- Cover for the drive of an endlessly turning laser scanner, outdoors in dry weather with dust and drips.
- Datum: turret axis, top of the base plate; x forward, mm. The plate is round in front, radius 44, and runs back to x = −74, 88 wide.
- M3 screws come up at (−66, ±35) and (20, ±34).
- Turning parts: a ring of 68 diameter with its top at z = 28; above it a flange of 44 up to z = 35; from there a wide plate. Under that plate hangs a skirt, 58 outside and 52.4 inside, down to z = 32.8.
- A pinion, 20 over its teeth, turns at (−36, 0), z 15.5 to 26.5. Loose wires behind it must not reach it.
- A round cable socket sits in the right flank at x = −50, z = 13.5. Thread 15, two flats 13.5 apart, nut 20; it clamps an upright panel 4 thick.
- Five a year.

The gap round the turning flange must keep out drips without rubbing. The roof's top is at z = 32 and its hole is 46 mm, 1 mm clear of the flange all round. A lip, 2 mm wide and 2.2 mm high, stands round the hole inside the skirt, with 1.4 mm of overlap and 1.2 mm of play.

I print the part in ASA on its open rim, so that the lip stands upright; supports carry the roof. The 2.5 mm walls lean in by 8° and still clear the 68 mm ring by more than 3 mm. The 3 mm roof leaves 1 mm above it.

The socket cannot clamp a leaning wall. A thick pad inside is cut to an upright seat outside, 22 mm wide and 4 mm thick, and two flats in the hole keep the socket from turning.

Behind the pinion a thin wall hangs 14 mm from the roof and holds the wires back. Four bosses that run into the walls take M3 inserts.

The part in FreeCAD (millimetres):

```python
"""Turret housing. The part stands on z = 0, the top of the base plate.

ROOF (the base plate's underside), TURRET_FLOOR, TURRET_TOP and SOCKET_Z count from a level 55 mm lower.
"""

import math

import FreeCAD as App
import Part
from FreeCAD import Vector

INSERT_D = 4
INSERT_HOLE = 7
PLATE_T = 2
WALL = 3
ROOF = 53
TURRET_R = 44
TURRET_TAIL = 74
TURRET_TOP = 87
TURRET_LEAN = 8
TURRET_WALL = 2.5
TURRET_FLOOR, TURRET_EDGE = ROOF + PLATE_T, 2
TURRET_SCREWS = [(x, side * y) for x, y in ((-66, 35), (20, 34)) for side in (1, -1)]
SOCKET_X = -50
SOCKET_Y = -40.5
SOCKET_Z = 68.5
SOCKET_D = 15
SOCKET_FLATS = 13.5
PANEL_T = 4
PANEL_W = 22
FLANGE_D = 44
ROOF_HOLE = FLANGE_D + 2
ROOF_LIP = (2, 2.2)
GUARD_X, GUARD_Y, GUARD = -48, 2, (1.6, 21, 14)  # a wall under the roof keeps the socket's loop off the pinion


def turret_outline(inset=0, z=0):
    r = TURRET_R - inset
    tail = inset - TURRET_TAIL
    corner = 7 - inset
    k = corner * (1 - math.sqrt(0.5))
    right_low, right_high = Vector(0, -r, z), Vector(0, r, z)
    top, left_high = Vector(tail + corner, r, z), Vector(tail, r - corner, z)
    left_low, bottom = Vector(tail, corner - r, z), Vector(tail + corner, -r, z)
    curves = [
        Part.Arc(right_low, Vector(r, 0, z), right_high),
        Part.LineSegment(right_high, top),
        Part.Arc(top, Vector(tail + k, r - k, z), left_high),
        Part.LineSegment(left_high, left_low),
        Part.Arc(left_low, Vector(tail + k, k - r, z), bottom),
        Part.LineSegment(bottom, right_low),
    ]
    return Part.Wire([c.toShape() for c in curves])


def turret_body(inset, height):
    lean = height * math.tan(math.radians(TURRET_LEAN))
    return Part.makeLoft([turret_outline(inset), turret_outline(inset + lean, height)], True, True)


def screw_boss(x, y, height):
    screw = Vector(x, y, 0)
    out = Vector(x, y, 0).normalize()
    side = Vector(-out.y, out.x, 0) * 4
    far = screw * 1.3  # a boss that runs into the wall
    curves = [
        Part.LineSegment(far + side, screw + side),
        Part.Arc(screw + side, screw - out * 4, screw - side),
        Part.LineSegment(screw - side, far - side),
        Part.LineSegment(far - side, far + side),
    ]
    return Part.Face(Part.Wire([c.toShape() for c in curves])).extrude(Vector(0, 0, height))


high = TURRET_TOP - TURRET_FLOOR
socket_z = SOCKET_Z - TURRET_FLOOR

housing = turret_body(0, high)
housing = housing.makeFillet(TURRET_EDGE, [e for e in housing.Edges if e.CenterOfMass.z > high - 0.01])
housing = housing.cut(turret_body(TURRET_WALL, high - WALL))

# pad for the socket
pad = Part.makeBox(2 * PANEL_W, 2 * PANEL_T, high - 1,
                   Vector(SOCKET_X + PANEL_W / 2 + 2 - 2 * PANEL_W, SOCKET_Y - PANEL_T, 0))
bosses = pad.multiFuse([screw_boss(x, y, high - 1) for x, y in TURRET_SCREWS])
bosses = bosses.common(turret_body(1, high - 1))

guard = Part.makeBox(*GUARD, Vector(GUARD_X - GUARD[0] / 2, GUARD_Y - GUARD[1] / 2, high - WALL - GUARD[2]))
lip = Part.makeCylinder(ROOF_HOLE / 2 + ROOF_LIP[0], ROOF_LIP[1], Vector(0, 0, high))
housing = housing.multiFuse([bosses, guard, lip]).removeSplitter()

for x, y in TURRET_SCREWS:
    housing = housing.cut(Part.makeCylinder(INSERT_D / 2, INSERT_HOLE, Vector(x, y, 0)))
housing = housing.cut(Part.makeCylinder(ROOF_HOLE / 2, 2 * WALL, Vector(0, 0, high - WALL)))

# an upright seat in the leaning wall
seat = Part.makeBox(PANEL_W, 5, high, Vector(SOCKET_X - PANEL_W / 2, SOCKET_Y - 5, socket_z - high / 2))
housing = housing.cut(seat)

# two flats keep the socket from turning
socket = Part.makeCylinder(SOCKET_D / 2 + 0.15, PANEL_T, Vector(SOCKET_X, SOCKET_Y, socket_z), Vector(0, 1, 0))
flats = Part.makeBox(2 * SOCKET_D, PANEL_T, SOCKET_FLATS + 0.3,
                     Vector(SOCKET_X - SOCKET_D, SOCKET_Y, socket_z - (SOCKET_FLATS + 0.3) / 2))
housing = housing.cut(socket.common(flats))

result = housing.removeSplitter()
Part.show(result)
```
